Job: the output member of a micro servo, from last gear to horn. z = 0 is the underside of its teeth.

- Driven at 31:8 by a pinion of 8 teeth, module 0.3, 20°, shift +0.5, 5.85 mm away at +x, teeth from z = -0.2 to 3.2.
- Fixed to a 1.3 mm steel shaft that ends at z = 3.0, with a flat 0.5 mm off axis, which faces +x at centre. An angle sensor reads the shaft, so no play.
- Runs in a 4.9 mm bush, z = 4.1 to 5.3, entered from below, then through a 5.2 mm hole to z = 5.8.
- Two fixed ribs, from 3.05 mm radius outward and z = 3.2 up, must stop it 95° either side of centre. Their faces lie 0.7 mm on the pinion's side of lines at ±85° from +x. A fixed ring starts at z = 4.2.
- Horn: 20-tooth spline, 4.8/4.3 mm, up to z = 9.7, M2.5 screw.

Stall is 0.216 N m, with 22 N sideways on the horn. The room is 5.0 mm in radius. 1,000,000 a year.

Two tooth forms, a lug and a blind D socket would take many cuts from bar. Metal injection moulding gives them in one shot, and 420 stainless carries the 46 N on a 3.0 mm tooth face.

The wheel has 31 teeth with a -0.5 shift, which balances the pinion's, and is 9.6 mm across. A 1.4 mm lug on its top points away from the pinion at centre. It reaches 4.75 mm radius and z = 3.95, so it overlaps the ribs by 0.75 mm in height and passes under the ring.

The journal is ground to 4.87 mm for 0.03 mm of play in the bush. Above it the spline grooves run out in a cone, which leads the gear into the bush.

The shaft socket is a loose 1.4 mm round with a flat and two narrow crush ribs. The ribs press the shaft against the flat, so the sensor sees no play.

The M2.5 hole is drilled and tapped afterwards, 4 mm of thread, leaving about 0.9 mm of metal above the socket.

CAD program (FreeCAD, mm):

```python
"""Output gear. Wheel, stop lug, journal and spline in one; z = 0 is the wheel's underside. The blank has stock on the journal, and no screw hole."""

import FreeCAD as App
import Part
from FreeCAD import Vector
from math import acos, cos, pi, radians, sin, tan

TURRET_Z = 28.5
SEAT_LEAD = 0.3
SLIP = 0.05
CLEAR = 0.15  # between a moulded face and what must not bear on it
PRESSURE_ANGLE = 20
MODULE = 0.3
MESH_4 = (MODULE, 8, 31, 0.5)
PINION_ADDENDUM = 1.4  # in modules: the pinions are topped, which keeps a land on their teeth
BACKLASH = 0.015  # off each gear's teeth
OUTPUT_Z = 22.7
OUTPUT_FACE = 3.0
LEAD_IN = 0.1
TIP_Z = 32.4
SPLINE_TEETH, SPLINE_D, SPLINE_ROOT_D, SPLINE_Z, SPLINE_DRAFT = 20, 4.8, 4.3, 28.0, 0.3
HORN_THREAD, HORN_PITCH, HORN_THREAD_DEPTH, HORN_DRILL_DEPTH = 2.5, 0.45, 4.0, 5.2
JOURNAL_D, HUB_D = 4.87, 5.8
SOCKET_RIB_D, SOCKET_RIB_W, SOCKET_RIB_ANGLE = 1.21, 0.2, 120  # crush ribs of the D socket, and their angle from its flat
LUG_W = 1.4
LUG_R = 4.75
BUSH_Z = 26.8
HUB_Z = BUSH_Z - CLEAR
SHAFT_D = 1.3
SHAFT_FLAT = 0.5
SHAFT_Z1 = 25.7
SOCKET_L = SHAFT_Z1 - OUTPUT_Z


def tip_diameter(module, teeth, shift):
    return module * (teeth + 2 * (PINION_ADDENDUM if shift > 0 else 1 + shift))


def gear_face(module, teeth, shift, turned=0):
    """An involute spur gear with a tooth on +x, turned by so many degrees."""
    alpha, pitch_r = radians(PRESSURE_ANGLE), module * teeth / 2
    base_r, tip_r = pitch_r * cos(alpha), tip_diameter(module, teeth, shift) / 2
    root_r = pitch_r - (1.25 - shift) * module
    thickness = module * (pi / 2 + 2 * shift * tan(alpha)) - BACKLASH

    def half(r):
        roll = acos(min(base_r / r, 1))
        return thickness / (2 * pitch_r) + tan(alpha) - alpha - tan(roll) + roll

    def at(r, angle):
        return Vector(r * cos(angle), r * sin(angle), 0)

    foot_r = max(base_r, root_r)
    flank = (foot_r, (foot_r + tip_r) / 2, tip_r)
    step = 2 * pi / teeth
    foot = half(foot_r)
    edges = []
    for k in range(teeth):
        mid = radians(turned) + k * step
        if foot_r > root_r:
            edges.append(Part.LineSegment(at(root_r, mid - foot), at(foot_r, mid - foot)).toShape())
        edges.append(Part.Arc(*[at(r, mid - half(r)) for r in flank]).toShape())
        edges.append(Part.Arc(*[at(tip_r, mid + side * half(tip_r)) for side in (-1, 0, 1)]).toShape())
        edges.append(Part.Arc(*[at(r, mid + half(r)) for r in reversed(flank)]).toShape())
        if foot_r > root_r:
            edges.append(Part.LineSegment(at(foot_r, mid + foot), at(root_r, mid + foot)).toShape())
        edges.append(Part.Arc(at(root_r, mid + foot), at(root_r, mid + step / 2), at(root_r, mid + step - foot)).toShape())
    return Part.Face(Part.Wire(edges))


def spline_wire(z, less=0):
    step = 2 * pi / SPLINE_TEETH
    tooth = ((SPLINE_ROOT_D, -0.42), (SPLINE_D, -0.14), (SPLINE_D, 0.14), (SPLINE_ROOT_D, 0.42))
    points = []
    for k in range(SPLINE_TEETH):
        for d, part in tooth:
            r, angle = (d - less) / 2, (k + part) * step
            points.append(Vector(r * cos(angle), r * sin(angle), z))
    return Part.makePolygon(points + points[:1])


def make_socket():
    """The output gear's D socket. Two crush ribs press the sensor shaft against its flat, so that the sensor follows without play."""
    socket = Part.makeCylinder(SHAFT_D / 2 + SLIP, SOCKET_L)
    rib = Part.makeBox(SHAFT_D / 2, SOCKET_RIB_W, SOCKET_L, Vector(SHAFT_D / 4, -SOCKET_RIB_W / 2, 0))
    for angle in (SOCKET_RIB_ANGLE, 2 * SOCKET_RIB_ANGLE):
        socket = socket.cut(rib.rotated(Vector(0, 0, 0), Vector(0, 0, 1), angle))
    socket = socket.fuse(Part.makeCylinder(SOCKET_RIB_D / 2, SOCKET_L))
    flat = Part.makeBox(SHAFT_D, SHAFT_D, SOCKET_L, Vector(SHAFT_FLAT, -SHAFT_D / 2, 0))
    return socket.cut(flat).removeSplitter()


stock = 0

tip, spline_z = TIP_Z - OUTPUT_Z, SPLINE_Z - OUTPUT_Z
hub_z = HUB_Z - OUTPUT_Z

spline = Part.makeLoft([spline_wire(spline_z), spline_wire(tip, 2 * (tip - spline_z) * tan(radians(SPLINE_DRAFT)))], True, True)
chamfer = Part.makeCylinder(SPLINE_D / 2 + 0.1, 0.3, Vector(0, 0, tip - 0.3))
chamfer = chamfer.cut(Part.makeCone(SPLINE_D / 2 + 0.1, SPLINE_D / 2 - 0.2, 0.3, Vector(0, 0, tip - 0.3)))
spline = spline.cut(chamfer)

journal = Part.makeCylinder(JOURNAL_D / 2 + stock, spline_z)
# the spline's grooves run out in a cone, which leads the journal into the bush
run_out = Part.makeCone(JOURNAL_D / 2 + stock, SPLINE_ROOT_D / 2 - LEAD_IN, TURRET_Z - SPLINE_Z, Vector(0, 0, spline_z))
hub = Part.makeCylinder(HUB_D / 2, hub_z)
wheel = gear_face(MESH_4[0], MESH_4[2], -MESH_4[3], 180).extrude(Vector(0, 0, OUTPUT_FACE))
lug = Part.makeBox(LUG_R, LUG_W, hub_z - OUTPUT_FACE, Vector(-LUG_R, -LUG_W / 2, OUTPUT_FACE))
gear = spline.multiFuse([journal, run_out, hub, wheel, lug]).removeSplitter()

# blind socket, moulded to size: the gear is pressed on until it stands on the sensor shaft's end
gear = gear.cut(make_socket())
gear = gear.cut(Part.makeCone(SHAFT_D / 2 + LEAD_IN, SHAFT_FLAT - LEAD_IN, SEAT_LEAD))
if not stock:
    # hole for the horn screw
    core_r, mouth_r = (HORN_THREAD - HORN_PITCH) / 2, HORN_THREAD / 2 + LEAD_IN
    point_l = core_r / tan(radians(59))
    gear = gear.cut(Part.makeCylinder(core_r, HORN_DRILL_DEPTH, Vector(0, 0, tip - HORN_DRILL_DEPTH)))
    gear = gear.cut(Part.makeCone(core_r, mouth_r, mouth_r - core_r, Vector(0, 0, tip - (mouth_r - core_r))))
    gear = gear.cut(Part.makeCylinder(HORN_THREAD / 2, HORN_THREAD_DEPTH, Vector(0, 0, tip - HORN_THREAD_DEPTH)))
    gear = gear.cut(Part.makeCone(0, core_r, point_l, Vector(0, 0, tip - HORN_DRILL_DEPTH - point_l)))

result = gear
Part.show(result)
```
